- A cable sheave for a home gym, used at nine places in each machine: 180,000 a year.
- Cable: 3.2 mm wire rope with a plastic coat, 5 mm over all. Its centreline must run at a radius of 40 mm.
- It turns on a 6202 ball bearing, 15 × 35 × 11 mm, centred on the cable's plane. Bushes 20 mm across plug into the bearing from both sides, and their outer faces are 16 mm apart at the narrowest places.
- Tightest room: a slot 24 mm wide and 96 mm long in a steel tube.
- Load: 1,290 N in the cable, wrapped half round, so 2,580 N on the bearing.
- Runs dry and should be quiet.

At 180,000 a year an injection mould pays for itself easily, and PA6 runs quietly against a coated cable. I mould the sheave round its bearing. Lips 1.5 mm thick hold the outer ring on both sides, so there is no pressing and no circlip. They leave a 31 mm opening for the 20 mm bushes.

The groove's root is at 37.5 mm radius, which puts the centre of a 5 mm cable at 40. Its bottom corners have a 2.6 mm radius and the flanks open outward, so a cable that arrives slightly askew is led in.

The outside is 89.8 mm across and 22 mm wide, 1 mm clear of the slot at each side. The hub is 14 mm long and stays inside the bushes' faces.

Between hub and rim a solid disc would be thick and sink as it cools. I use a 3 mm web with eight 2 mm ribs, drafted by 1°. The groove needs slides in the mould.

The model, in FreeCAD:

```python
"""Thick pulley."""

from math import atan2, cos, pi, radians, sin, tan

import FreeCAD as App
import Part
from FreeCAD import Vector

DRAFT = 1
PULLEY_D = 90
PITCH_R = 40
CABLE_D = 5
THICK_PULLEY = 22
HUB = (41, 14)
BEARING = (15, 35, 11)  # 6202

ORIGIN = Vector(0, 0, 0)
AXIS = Vector(0, 0, 1)


def turned(wire):
    """A round piece from its half section."""
    return Part.Face(wire).revolve(ORIGIN, AXIS, 360)


width = THICK_PULLEY

r, w, root = PULLEY_D / 2, width / 2, PITCH_R - CABLE_D / 2
hub, long, seat = HUB[0] / 2, HUB[1] / 2, BEARING[1] / 2
side = [(hub - 0.2, long), (hub, 1.5), (root - 3.2, 1.5), (root - 3, 3.5), (r - 2.5, w), (r - 0.1, w), (r - 0.1, w - 2.5)]
profile = [(1, long), *side, *((x, -z) for x, z in side[::-1]), (1, -long), (1, long)]
sheave = turned(Part.makePolygon([Vector(x, 0, z) for x, z in profile]))

height = long - 2.5
inset = height * tan(radians(DRAFT))
# the wedge narrows along y, so it is turned to point up or down
spoke = Part.makeWedge(
    hub - 2, 0, -1, -1 + inset, hub - 2 + inset,
    root + 2, height, 1, 1 - inset, root + 2 - inset,
)
spokes = [
    spoke.rotated(ORIGIN, Vector(1, 0, 0), tilt).rotated(ORIGIN, AXIS, i * 360 / 8)
    for tilt in (90, -90)
    for i in range(8)
]
sheave = sheave.multiFuse(spokes)

corner = (root, 2.7 * tan(radians(45) - atan2(w - 4.5, r - root) / 2))
half = [(r + 1, w - 2.2), (r - 0.5, w - 2.2)]

# the corner is rounded by 2.6, from the wall of the groove to its bottom
slope = atan2(half[1][1] - corner[1], half[1][0] - corner[0])
turn = pi / 2 - slope
trim = 2.6 * tan(turn / 2)
rounding = [
    (root + trim * cos(slope), corner[1] + trim * sin(slope)),
    (root + 2.6 - 2.6 * cos(turn / 2), corner[1] - trim + 2.6 * sin(turn / 2)),
    (root, corner[1] - trim),
]
upper = [Vector(x, 0, z) for x, z in half + rounding]
lower = [Vector(p.x, 0, -p.z) for p in upper]
groove = Part.Wire([
    Part.LineSegment(lower[0], upper[0]).toShape(),
    Part.LineSegment(upper[0], upper[1]).toShape(),
    Part.LineSegment(upper[1], upper[2]).toShape(),
    Part.Arc(upper[2], upper[3], upper[4]).toShape(),
    Part.LineSegment(upper[4], lower[4]).toShape(),
    Part.Arc(lower[4], lower[3], lower[2]).toShape(),
    Part.LineSegment(lower[2], lower[1]).toShape(),
    Part.LineSegment(lower[1], lower[0]).toShape(),
])
sheave = sheave.cut(turned(groove))

sheave = sheave.cut(Part.makeCylinder(seat - 2, width, Vector(0, 0, -width / 2)))
sheave = sheave.cut(Part.makeCylinder(seat, BEARING[2], Vector(0, 0, -BEARING[2] / 2)))

result = sheave.removeSplitter()
Part.show(result)
```
